Inside a pool cleaner, five ends of water tubes have to leave their fittings at a right angle, in less room than a tube can bend. One elbow should serve all five places: 100,000 a year.

Take the crossing of the two axes as datum, in mm. On one axis stands a pipe of glass-filled PP, 13 across at its end and bored up to 10.4, which ends 8.5 from the datum. The joint to it is permanent. On the other axis a polyurethane tube, 16 × 12, starts 9.5 from the datum and is held by an ear clamp 7 wide.

The busiest line carries 0.5 kg/s, and pressure is scarce, so keep the loss down. The relief valve opens at 3 bar. The elbow is always under water.

The pipe is glass-filled PP, and the same material lets the elbow be welded to it. A cup 4.5 mm deep takes the pipe's end. With even 0.03 mm of room all round, the weld would have no overlap to melt together, and might leak or let go. So the cup is 0.2 mm a side smaller than the pipe, 12.6 mm across at its floor and 12.7 mm at its mouth; a hot tool melts both faces, and they are pushed together. At 3 bar the water pushes it off with 0.3 MPa × 133 mm² = 40 N, which the weld must hold.

The bore is as wide as the tube's inside allows. It is 10 mm at the tip and about 9.5 mm at the corner, where 0.5 kg/s runs at 7 m/s, or 0.25 bar of velocity head. That leaves roughly 1.2 mm of wall under the clamp.

The spigot is 18 mm long. The clamp sits on its plain part, and two barbs, 13.4 mm across, stretch the tube beyond it.

The tool splits along both axes, so the barbs release, and each bore has its own slide.

The model, in build123d:

```python
"""Hose elbow. Its cup, on z, is welded on a standpipe; its barb lies along x."""

import math
from build123d import *

TUBE_BORE = 12
BARB = 18
BARB_BORE = 9
CLAMP_W = 7
STANDPIPE, ELBOW_BORE, ELBOW_SEAT, ELBOW_ROOT = 13, 10, 8.5, 9  # the last two from the elbow's corner


def outline(corners, grow=0.0, plane=Plane.XY):
    """A face through corners (u, v) or (u, v, radius), grown outward."""
    spots = [Vector(c[0], c[1]) for c in corners]
    sense = math.copysign(1, sum(a.cross(b).Z for a, b in zip(spots, spots[1:] + spots[:1])))
    runs = []
    for k, corner in enumerate(corners):
        come, go = (spots[k] - spots[k - 1]).normalized(), (spots[(k + 1) % len(spots)] - spots[k]).normalized()
        tip = spots[k] + (come + go).cross(Vector(0, 0, sense)) * (grow / (1 + come.dot(go)))
        turn = math.atan2(come.cross(go).Z, come.dot(go))
        if len(corner) > 2 and corner[2] and abs(turn) > 1e-3:
            radius = max(corner[2] + grow * math.copysign(1, turn * sense), 0.3)
            back = radius * math.tan(abs(turn) / 2)
            runs.append((tip - come * back, tip + (go - come).normalized() * (radius / math.cos(turn / 2) - radius), tip + go * back))
        else:
            runs.append((tip,))
    edges = []
    for run, after in zip(runs, runs[1:] + runs[:1]):
        if len(run) == 3:
            edges.append(Edge.make_three_point_arc(*run))
        if (run[-1] - after[0]).length > 1e-5:
            edges.append(Edge.make_line(run[-1], after[0]))
    face = Face(Wire(edges))
    return plane.from_local_coords(face if sense > 0 else -face)


def half_section(corners):
    """Corners (r, z) of a round piece, to revolve about z."""
    return outline(corners, plane=Plane.XZ)


def peg(start, end, diameter, draft=0.0):
    """A cylinder from start to end that narrows by the draft."""
    run = Vector(end) - Vector(start)
    plane = Plane(start, z_dir=run)
    if not draft:
        return Solid.make_cylinder(diameter / 2, run.length, plane)
    return Solid.make_cone(diameter / 2, diameter / 2 - run.length * math.tan(math.radians(draft)), run.length, plane)


def turned(corners, at=(0, 0, 0)):
    return Solid.revolve(half_section(corners), 360, Axis.Z).moved(Location(at))


def barb(root, way=1):
    """A hose spigot along z, with two barbs beyond the clamp's seat."""
    r, first = TUBE_BORE / 2, CLAMP_W + 2.5
    steps = [(0, 0), (r + 0.1, 0), (r + 0.1, first), (r + 0.7, first), (r - 0.1, first + 4), (r + 0.7, first + 4), (r - 0.4, BARB), (0, BARB)]
    return turned([(radius, root + way * z) for radius, z in steps])


def barb_bore(floor, mouth, bore=BARB_BORE):
    """True at the barb's tip, and narrower inward."""
    return peg((0, 0, mouth), (0, 0, floor), bore, 0.55)


def elbow_bores(reach=0.0):
    """The bores of the cup and of the barb. The cup is 0.2 a side smaller than the pipe, which the weld melts."""
    r = ELBOW_BORE / 2
    cup = turned([(0, -r), (3, -r), (r + 0.1, -2.5), (r + 0.25, ELBOW_SEAT), (STANDPIPE / 2 - 0.2, ELBOW_SEAT), (STANDPIPE / 2 - 0.15, ELBOW_SEAT + 4.5), (STANDPIPE / 2 - 0.15, ELBOW_SEAT + 4.6 + reach),
                  (0, ELBOW_SEAT + 4.6 + reach)])
    return cup, Rot(Y=90) * barb_bore(0, ELBOW_ROOT + BARB, ELBOW_BORE)


r, top = STANDPIPE / 2, ELBOW_SEAT + 4.5
with BuildPart() as elbow:
    revolve(half_section([(0, -r - 0.3), (r + 0.4, -r - 0.3, 5), (r + 0.4, ELBOW_SEAT - 3), (r + 2.1, ELBOW_SEAT - 1), (r + 2.1, top - 0.1), (r, top), (0, top)]), Axis.Z)
    add([Rot(Y=90) * barb(ELBOW_ROOT), peg((0, 0, 0), (ELBOW_ROOT, 0, 0), TUBE_BORE + 1.2)])
    add(elbow_bores(), mode=Mode.SUBTRACT)

result = elbow.part
```
